We fill the switch with SF6, and later check its pressure, through a valve at the front. This part is the valve's fixed seat in the resin housing.

It sits in a resin boss 56 mm across and 52 mm deep, with its outer end level with the housing's front face. From behind, a 5 mm channel in the resin brings the gas. The valve body screws in from the front with an M16 x 1.5 thread that reaches 11 mm deep. The body's 24 mm neck presses on a flat copper ring, 16 x 22 x 1.5 mm, which must stay centred. The valve's spring, 7.5 mm outside and 6.3 mm inside, rests 18 mm behind the front face.

Tightening the valve must not loosen the part in the resin. The gas is at 0.45 bar gauge, sealed for life, and is pumped out before filling. −25 to 40 °C; one per switch, 1,500 a year.

Hexagon brass bar, 28.6 mm across flats, suits this part: the flats lock it in the resin when the valve is tightened, and brass turns and threads well.

It is 40 mm long, which leaves at least 12 mm of resin behind it and more than 11 mm round it. A groove, 6 mm wide and 24 mm in diameter, holds it against being pulled out. The groove lies near the inner end, beside the 5 mm gas bore, so the tapped part keeps its full wall of about 6 mm.

The M16 x 1.5 thread is 14 mm deep for the 11 mm of valve. Its hole goes on to 18 mm and ends flat, because the spring stands on that floor. The 5 mm bore is smaller than the spring's inside, so the spring cannot drop in.

At the mouth a recess, 22.5 mm across and 1 mm deep, centres the copper ring and leaves 0.5 mm of it proud to be pressed.

The model, in FreeCAD:

```python
"""Valve port. z runs forward from its inner end; the mouth, at z = 40, is level with the housing's front face."""

import math

import FreeCAD as App
import Part
from FreeCAD import Vector

PITCH = {5: 0.8, 6: 1, 8: 1.25, 12: 1.75, 16: 1.5}
TAPPED = {5: (11, 14), 8: (15, 20), 12: (23.5, 27), 16: (14, 18)}  # depth of thread and of drill
VALVE_BORE = 5
RING_SEAT = (22.5, 1)
VALVE_AF = 28.575


def length_of(steps):
    return sum(step[1] for step in steps)


VALVE_PORT = [(33.2, 8, 2.4), (24, 6), (33.2, 26, 2.4)]


def grooves_of(steps):
    return [k for k in range(1, len(steps) - 1) if steps[k][0] < min(steps[k - 1][0], steps[k + 1][0])]


def contour(steps):
    """Corners (radius, z) of a turned piece; ends and shoulders are chamfered, flanks of grooves are not."""
    points, z, grooves = [], 0, grooves_of(steps)
    for k, (d, length, *given) in enumerate(steps):
        edge = given[0] if given else 0.5
        low, high = (edge * (j not in grooves and (not 0 <= j < len(steps) or steps[j][0] < d)) for j in (k - 1, k + 1))
        points += dict.fromkeys([(d / 2 - low, z), (d / 2, z + low), (d / 2, z + length - high), (d / 2 - high, z + length)])
        z += length
    return points


def turned(steps, across_flats):
    corners = [(0, 0), *contour(steps), (0, length_of(steps)), (0, 0)]
    profile = Part.Face(Part.makePolygon([Vector(r, 0, z) for r, z in corners]))
    body = profile.revolve(Vector(0, 0, 0), Vector(0, 0, 1), 360)
    return body.common(hexagon(across_flats).extrude(Vector(0, 0, length_of(steps))))


def hexagon(across_flats):
    radius = across_flats / 2 / math.cos(math.pi / 6)
    corners = [Vector(radius * math.cos(k * math.pi / 3), radius * math.sin(k * math.pi / 3), 0) for k in range(6)]
    return Part.Face(Part.makePolygon(corners + corners[:1]))


def drilled(shape, z, d, depth, point=True):
    """A hole along the axis, into the end that lies at z."""
    start, inward = Vector(0, 0, z), Vector(0, 0, -1 if z else 1)
    shape = shape.cut(Part.makeCylinder(d / 2, depth, start, inward))
    if point:
        shape = shape.cut(Part.makeCone(d / 2, 0, 0.3 * d, start + inward * depth, inward))
    return shape


def tap_drill(d):
    return round(d - PITCH[d] + 0.01, 1)


def tapped(shape, z, d):
    shape = drilled(shape, z, tap_drill(d), TAPPED[d][1], point=d < 16)
    return drilled(shape, z, d, TAPPED[d][0], point=False)


port = turned(VALVE_PORT, VALVE_AF)
port = tapped(port, length_of(VALVE_PORT), 16)
port = drilled(port, length_of(VALVE_PORT), *RING_SEAT, point=False)
port = drilled(port, 0, VALVE_BORE, length_of(VALVE_PORT))

result = port
Part.show(result)
```
